- Outlet at the lowest point of a 10 L spray tank. It is taken off by hand to clean the strainer behind it.
- Datum: the strainer's seat, 93.5 mm above the ground; the neck points down.
- Neck: 38 mm across, 20 mm high, bore 22 mm. It has a right-hand groove, pitch 5 mm, 1 mm deep and 3 mm wide, that starts 8 mm from the neck's root.
- Between neck and seat lies the strainer's rubber rim, 38.8 mm across and 3 mm thick, to be squeezed to 2.5 mm. It is the seal.
- Below, a hose elbow with a G1/4 stud screws in. It takes 27 mm under its face and must stay 45 mm above the ground.
- Holds farm chemicals; about 2 kPa of liquid head and the pump's suction.
- 2,000 a year.

Polypropylene resists the chemicals and is soft enough to spring off a moulded thread, so the mould needs no unscrewing core. The thread is a shallow bead of 1.25 turns, 36.8 mm across inside a skirt of about 38.5 mm. The skirt stretches by roughly 5 % as it strips off.

The bead bears on the groove's flank when the strainer's rim is squeezed by 0.5 mm.

The skirt is 18 mm long, so it stops 4.5 mm short of the neck's root and the rim always seats first. It is 43 mm across, a wall of a little over 2 mm, with 16 small ribs for wet fingers.

Below the seat a funnel narrows from 22 mm to the port, so that little liquid stays behind. The port is tapped G1/4 after moulding, in a boss with about 3 mm of wall. The boss ends 13 mm under the seat. With the elbow, the lowest point is 53 mm above the ground.

The model, in CadQuery:

```python
"""Sump. Drawn upside down, like a cap: z runs from the strainer's seat toward the ground; it screws off the drain neck by hand, with the strainer."""

from math import radians, tan
import cadquery as cq

NECK_PITCH = 5
NECK_GROOVE = (1, 3)
NECK_THREAD = 8
BEAD, BEAD_TURNS, BEAD_PLAY, SKIRT_DRAFT = 0.6, 1.25, 0.22, 0.8  # the thread is shallow enough to strip off its core
DRAIN_D = 38
DRAIN_H = 20
DRAIN_BORE = 22
RIM_SET = 2.5
SUMP_D = 43
SUMP_SKIRT = 18
SUMP_PORT = 3
SUMP_END = 13
SUMP_RIBS = 16
PORT_D = 13.16


def slope(length, angle):
    return length * tan(radians(angle))


def turned(profile):
    """A solid of revolution from (radius, height) corners."""
    return cq.Workplane("XZ").polyline(profile).close().revolve(360, (0, 0, 0), (0, 1, 0))


def helical(profile, pitch, turns):
    """(radius, height) corners, swept up a right-handed helix about Z."""
    path = cq.Wire.makeHelix(pitch, pitch * turns, profile[0][0], center=cq.Vector(0, 0, profile[0][1]))
    return cq.Workplane("XZ").polyline(profile).close().sweep(cq.Workplane(obj=path), isFrenet=True)


def skirt_room(d, skirt):
    """The inside of a screw cap, down from its seal's land."""
    r = d / 2 + BEAD_PLAY
    return turned([(0, 0), (r, 0), (r + slope(skirt, SKIRT_DRAFT), -skirt), (0, -skirt)])


def skirt_thread(d, root):
    """The bead in a screw cap whose land lies that far above the neck's root. It bears on the groove's upper edge, a quarter turn short of the groove's end."""
    r, top = d / 2, NECK_THREAD + NECK_GROOVE[1] / 2 + NECK_PITCH / 4 + NECK_PITCH / d - root
    crest = r - BEAD
    return helical(
        [(r + 1, top - 3.4), (r + 1, top + 0.4), (crest + 0.1, top - 0.26), (crest, top - 0.7), (crest + 0.15, top - 1.7)],
        NECK_PITCH,
        BEAD_TURNS,
    ).rotate((0, 0, 0), (0, 0, 1), 180)


r, boss = SUMP_D / 2, PORT_D / 2 + 3.2
ribs = (
    cq.Workplane("XY", origin=(0, 0, -SUMP_SKIRT))
    .polarArray(r, 0, 360, SUMP_RIBS)
    .rect(1.6, 2.4)
    .extrude(SUMP_SKIRT, taper=1)
)
result = (
    turned([(0, -SUMP_SKIRT), (r + 0.4, -SUMP_SKIRT), (r, 1), (r - 1.5, 2.6), (boss + 4, 2.6), (boss + 0.2, SUMP_PORT + 2), (boss, SUMP_END), (0, SUMP_END)])
    .union(ribs)
    .cut(skirt_room(DRAIN_D, SUMP_SKIRT))
    .union(skirt_thread(DRAIN_D, DRAIN_H + RIM_SET))
    .cut(turned([(0, 0), (DRAIN_BORE / 2, 0), (PORT_D / 2, SUMP_PORT), (PORT_D / 2, SUMP_END), (0, SUMP_END)]))
)
```
